The stand of our concrete mixer has two corners where an upright meets a crossbar at 90°. Each needs a brace between the two steel tubes, in the vertical plane through their middles. Both tubes are 45 mm wide there, and flat over the middle 37 mm.

Measure from the inside corner. Keep the first 30 mm along each tube free for the joint's own weld, and stay within 150 mm along each, because the drum's cradle swings past. Someone leaning on the machine can push the upright with 300 N along the crossbar, 455 mm above it, in either direction. Assume that the brace takes the whole moment. It sees rain and knocks. Quantity: 8,000 a year.

The push makes 300 × 455 = 137 N m at the corner. My plate runs from 29 to 88 mm along the diagonal, so its middle is 58 mm from the corner and carries about 2,350 N. Over 59 × 2 mm that is 20 MPa.

Stress is therefore no problem, but a flat 2 mm sheet can buckle when the corner closes. Two ribs, 5 mm high, run from tube to tube in the direction of that force. Their sloped sides and rounded crests suit a simple press die.

I use DC01, which forms and welds well. At 8,000 a year, blanking followed by ribbing and trimming is worth its tools. The edges meet the tubes between 41 and 124 mm from the corner, which leaves the joint's weld free.

The part in OpenSCAD (millimetres):

```openscad
// Gusset. The corner that it braces is at the origin; the ribs cross the diagonal, x.

$fn = 96;

GUSSET_T = 2;
GUSSET_IN = 29;
GUSSET_OUT = 88;
GUSSET_RIBS = [53, 76];
RIB_H = 5;
RIB_HALF_W = 9;
FOOT_R = 6;
CREST_R = 5;
eps = 0.01;

function reversed(points) = [for (i = [len(points) - 1 : -1 : 0]) points[i]];

// The points of an arc, both ends included.
function bend(centre, r, start, end) =
    let (steps = ceil(abs(end - start) * $fn / 360))
    [for (i = [0 : steps])
        let (a = start + (end - start) * i / steps)
        centre + r * [cos(a), sin(a)]];

// The points (x, z) of each bend, in order along x, on the face at that height in the sheet.
function formed_line(height) =
    let (
        slope = atan2(RIB_H + 1, RIB_HALF_W),
        foot = RIB_HALF_W + FOOT_R * tan(slope / 2),
        foot_r = FOOT_R - height,
        crest_r = CREST_R + height,
        crest_z = RIB_H + 1 - CREST_R / cos(slope),
        rib = concat(
            bend([-foot, FOOT_R], foot_r, -90, -90 + slope),
            bend([0, crest_z], crest_r, 90 + slope, 90 - slope),
            bend([foot, FOOT_R], foot_r, -90 - slope, -90)
        )
    )
    [for (x = GUSSET_RIBS) for (p = rib) [x + p[0], p[1]]];

module gusset_section(start, end) {
    polygon(concat(
        [[start, 0]],
        formed_line(0),
        [[end, 0], [end, GUSSET_T]],
        reversed(formed_line(GUSSET_T)),
        [[start, GUSSET_T]]
    ));
}

module corner() {
    linear_extrude(height = 40, center = true)
        polygon([[0, 0], [100, -100], [100, 100]]);
}

module gusset() {
    intersection() {
        rotate([90, 0, 0])
            linear_extrude(height = 2 * (GUSSET_OUT + eps), center = true)
                gusset_section(GUSSET_IN, GUSSET_OUT);
        corner();
    }
}

gusset();
```
